- Hides and protects the wiring on the front floor bar of a gait trainer.
- Datum: floor under the bar's middle; x to the rear, y across.
- The bar is 180 mm deep, 1,030 long and 30 high. M5 threads in its front edge lie at y -400, 0 and 400, 15 mm up.
- Floor rails and their lugs, as high as the bar, meet its rear edge from y ±360 to ±490.
- Under the cover: a pole socket, 68 mm across, its top 190 mm above the floor, at y -450; a 230 V terminal box at y -150, with cables up to 135 mm above the floor.
- A 50 mm pole drops into the socket after the cover is on. Its two M8 set screws face the rear, 95 and 165 mm up, and need a key later.
- Cables leave to the rear at y ±350, 80 mm up, through grommets for 50 mm holes.
- A second pole may be wanted at y 400.
- Feet knock against it; wiped daily.
- 60 a year.

One folded sheet does this. I take 2 mm DC01, laser-cut with all its holes, and give it four bends; separate end plates close it. Bare DC01 would rust under the daily wiping, so cover and end plates are welded together and then painted. With 230 V beneath, the cover must be earthed: the paint stays off under the middle screw's head and out of its thread in the bar. The bar gets its own earth from the floor plate at the machine's rear, through the bolted floor rails, so the seats and threads of the rails' screws must stay free of paint too.

The height comes from the socket: the top lies at 197 mm, so its inner face clears the 190 mm socket by 5 mm. The sides slope in above 128 mm, which leaves a 76 mm flat top and no sharp upper corner at shin height. The front wall runs down to 3 mm above the floor and hides the bar's edge, where three screws hold it. The rear wall stops 2 mm above the bar, to clear the floor rails.

Over the socket is a 52 mm hole for the 50 mm pole. A second one at y 400 stays plugged until it's needed. Two 16.2 mm holes, one in the rear wall and one in the slope, let a key reach the set screws, so the cover can stay on. They take standard plugs. The slope's hole sits 4 mm up the slope from its middle. At the middle, a level 4 mm key would pass only 0.3 mm under the hole's upper edge, which is less than folding can hold; here it has 3.4 mm free above and below.

CAD program (FreeCAD, mm):

```python
"""Beam cover. Origin on the floor under the bar's middle; here x runs to the rear, y up, and z toward the brief's -y."""

import math
import FreeCAD as App
import Part
from FreeCAD import Vector


def polar(radius, angle, centre=(0, 0)):
    return centre[0] + radius * math.cos(math.radians(angle)), centre[1] + radius * math.sin(math.radians(angle))


def heading(a, b):
    return math.degrees(math.atan2(b[1] - a[1], b[0] - a[0]))


X, Y, Z = Vector(1, 0, 0), Vector(0, 1, 0), Vector(0, 0, 1)
CLEAR = {3: 3.4, 4: 4.5, 5: 5.5, 6: 6.6, 8: 9, 10: 11, 12: 13.5}  # ISO 273
PANEL_HOLE = 16.2
BASE_RAIL = (80, 30)
FRONT_BAR, FRONT_BAR_X = (180, 1030), -940
SOCKET_AT = (FRONT_BAR_X, -450)
SOCKET_SCREWS_Z = (65, 135)
BEAM_INLETS = [(92, y, 80) for y in (-350, 350)]
BEAM_T, BEAM_SCREWS_Y = 2, (-400, 0, 400)
BEAM_SECTION = [(92, 32), (92, 128, 2), (38, 197, 2), (-38, 197, 2), (-92, 128, 2), (-92, 3)]
BEAM_SPARE_Y = 400
KEY_HOLE_RISE = 4  # up the slope from its middle, so that a level key passes midway through the hole
POLE_D = 50


def outline(points):
    """The face inside the corners (x, y, radius)."""
    corners, ends = [Vector(x, y, 0) for x, y, radius in points], []
    for k, here in enumerate(corners):
        radius = points[k][2]
        if not radius:
            ends.append((here, None, here))
            continue
        back = (corners[k - 1] - here).normalize()
        on = (corners[(k + 1) % len(corners)] - here).normalize()
        half = back.getAngle(on) / 2
        reach, crown = radius / math.tan(half), radius / math.sin(half) - radius
        ends.append((here + back * reach, here + (back + on).normalize() * crown, here + on * reach))
    edges = []
    for k, (first, middle, last) in enumerate(ends):
        if middle is not None:
            edges.append(Part.Arc(first, middle, last).toShape())
        edges.append(Part.LineSegment(last, ends[(k + 1) % len(ends)][0]).toShape())
    return Part.Face(Part.Wire(edges))


def strip(points, thick):
    """The section of a folded sheet that lies left of the line through (x, y) or (x, y, inside radius)."""
    near, far = [], []
    for k, p in enumerate(points):
        ways = [heading(a, b) for a, b in zip(points[max(k - 1, 0):k + 1], points[max(k, 1):k + 2])]
        turn = (ways[-1] - ways[0] + 180) % 360 - 180
        radii = (0, 0) if len(p) < 3 else (p[2] + thick, p[2]) if turn > 0 else (p[2], p[2] + thick)
        near.append((p[0], p[1], radii[0]))
        x, y = polar(thick / math.cos(math.radians(turn / 2)), ways[0] + turn / 2 + 90, p)
        far.append((x, y, radii[1]))
    return outline(near + far[::-1])


def holes(diameter, points, way, depth):
    """Cylinders that pass through a sheet of the given depth, 1 mm proud on each side."""
    return [Part.makeCylinder(diameter / 2, depth + 2, Vector(*p) - way, way) for p in points]


def key_holes():
    """Where a key reaches the pole's set screws through the beam cover's rear wall and slope."""
    low, high = BEAM_SECTION[1:3]
    slope = heading(low, high)
    x, y = polar(KEY_HOLE_RISE, slope, ((low[0] + high[0]) / 2, (low[1] + high[1]) / 2))
    return [
        ((low[0], BASE_RAIL[1] + SOCKET_SCREWS_Z[0], -SOCKET_AT[1]), X),
        ((x, y, -SOCKET_AT[1]), Vector(*polar(1, slope - 90), 0)),
    ]


half_length = FRONT_BAR[1] / 2 + 1
section = strip(BEAM_SECTION, BEAM_T)
section.translate(Z * -half_length)
cover = section.extrude(Z * (2 * half_length))

cuts = holes(POLE_D + 2, [(0, BEAM_SECTION[2][1], z) for z in (-SOCKET_AT[1], -BEAM_SPARE_Y)], Y * -1, BEAM_T)
for point, way in key_holes():
    cuts += holes(PANEL_HOLE, [point], way * -1, BEAM_T)
cuts += holes(50, [(x, z, y) for x, y, z in BEAM_INLETS], X * -1, BEAM_T)
cuts += holes(CLEAR[5], [(BEAM_SECTION[-1][0], BASE_RAIL[1] / 2, z) for z in BEAM_SCREWS_Y], X, BEAM_T)

result = cover.cut(cuts)
Part.show(result)
```
